A wafer robot's lift hangs under a deck in a round can. This upright carries its two guide rails and joins the top flange to the floor.

Origin: the robot's turning axis at the flange's underside; x right, y back, z up, in mm.

- Flange at z 0, floor at z -335: each has M6 screws at x -48, 0 and 48, y 68.
- Rails: 15 wide, 280 long, at x ±42, middle at z -175. They seat at y 62, facing the axis, with seven M3 screws each at pitch 40. They must be parallel. Their carriages run 4 above the seats.
- Home switch, M5 x 0.5, at x 0, z -300; its lead leaves at the back.
- Two M4 cable clips on the right edge, x 60, y 68, z -200 and -285.
- The can's bore is 196.
- In a crash 1200 N at y 0 forces both ends apart. Tie rods at y -55 share it, which leaves 1200 x 55/123 = 540 N here.
- 20 a year.

Straight rails matter more here than strength: 540 N over the 876 mm² that the larger window and two rail screws leave is 0.6 MPa before bending. So this is a milled plate of 6061-T6, 120 x 335 mm and 12 thick.

A land 68 mm wide and 1.5 high runs down the middle of the front. The left rail is pushed against its edge, which is cut in one set-up with both seats. The right rail stands 1 mm clear of the land and is set parallel from the first, so small errors in rail width don't jam the carriages. These pass 2.5 mm above the land.

The thickness suits the end threads: M6 in 12 mm leaves 3 mm of metal on each side. The rear corners then lie 95.3 mm from the axis, inside the can's 98.

Two windows between the rails take out 0.3 kg. Below them the plate stays whole for the home switch, whose hole widens to 8 mm at the back for the lead. The clips' M4 threads are in the right edge.

The part in OpenSCAD (millimetres):

```openscad
// Robot spine.

$fn = 96;
eps = 0.01;

PITCH = [[4, 0.7], [6, 1]];

SPINE_Y = 62;
SPINE_T = 12;
SPINE_W = 120;
SPINE_L = 335;
SPINE_SCREW_X = [-48, 0, 48];
END_THREAD = 12;
SPINE_LAND = 1.5;
SPINE_WINDOWS = [[-100, 120], [-215, 70]];  // z of the middle, height
WINDOW_W = 44;
WINDOW_R = 12;
SPINE_CLIP_Z = [-285, -200];
RIM_THREAD = 8;
GUIDE_X = [-42, 42];
GUIDE_Z = -175;
GUIDE_SCREWS = [for (k = [-3:3]) 40 * k];
PLATFORM_Z = -248;
HOME_THREAD = 5;
HOME_WAY_D = 8;
LIFT_HOME_Z = PLATFORM_Z - 52;

// Ways for a hole's mouth to look
UP = [0, 0, 0];
DOWN = [180, 0, 0];
RIGHT = [0, 90, 0];
FRONT = [90, 0, 0];
BACK = [-90, 0, 0];

land = SPINE_Y - SPINE_LAND;
mid_y = SPINE_Y + SPINE_T / 2;

module block(xs, ys, zs) {
    translate([xs[0], ys[0], zs[0]])
        cube([xs[1] - xs[0], ys[1] - ys[0], zs[1] - zs[0]]);
}

module drill(at, way, across, depth) {
    translate(at) rotate(way) translate([0, 0, -depth])
        cylinder(d = across, h = depth + eps);
}

// A blind metric thread, with its core hole three pitches deeper.
module tap(at, way, size, depth) {
    pitch = lookup(size, PITCH);
    drill(at, way, size, depth);
    drill(at, way, size - pitch, depth + 3 * pitch);
}

module window(z, high) {
    translate([0, SPINE_Y + SPINE_T + eps, z]) rotate(FRONT)
        linear_extrude(SPINE_T + SPINE_LAND + 2 * eps)
            offset(r = WINDOW_R)
                square([WINDOW_W - 2 * WINDOW_R, high - 2 * WINDOW_R], center = true);
}

difference() {
    union() {
        block([-SPINE_W / 2, SPINE_W / 2], [SPINE_Y, SPINE_Y + SPINE_T], [-SPINE_L, 0]);
        // the left rail lies against this edge; the right one is set from it
        block([GUIDE_X[0] + 7.5, GUIDE_X[1] - 8.5], [land, SPINE_Y + 1], [-SPINE_L, 0]);
    }

    for (x = SPINE_SCREW_X) {
        tap([x, mid_y, 0], UP, 6, END_THREAD);
        tap([x, mid_y, -SPINE_L], DOWN, 6, END_THREAD);
    }

    for (z = SPINE_CLIP_Z)
        tap([SPINE_W / 2, mid_y, z], RIGHT, 4, RIM_THREAD);

    for (x = GUIDE_X, z = GUIDE_SCREWS)
        drill([x, SPINE_Y, GUIDE_Z + z], FRONT, 3, SPINE_T + eps);  // M3

    drill([0, land, LIFT_HOME_Z], FRONT, HOME_THREAD, SPINE_LAND + SPINE_T + eps);
    drill([0, SPINE_Y + SPINE_T, LIFT_HOME_Z], BACK, HOME_WAY_D, 5);

    for (w = SPINE_WINDOWS)
        window(w[0], w[1]);
}
```
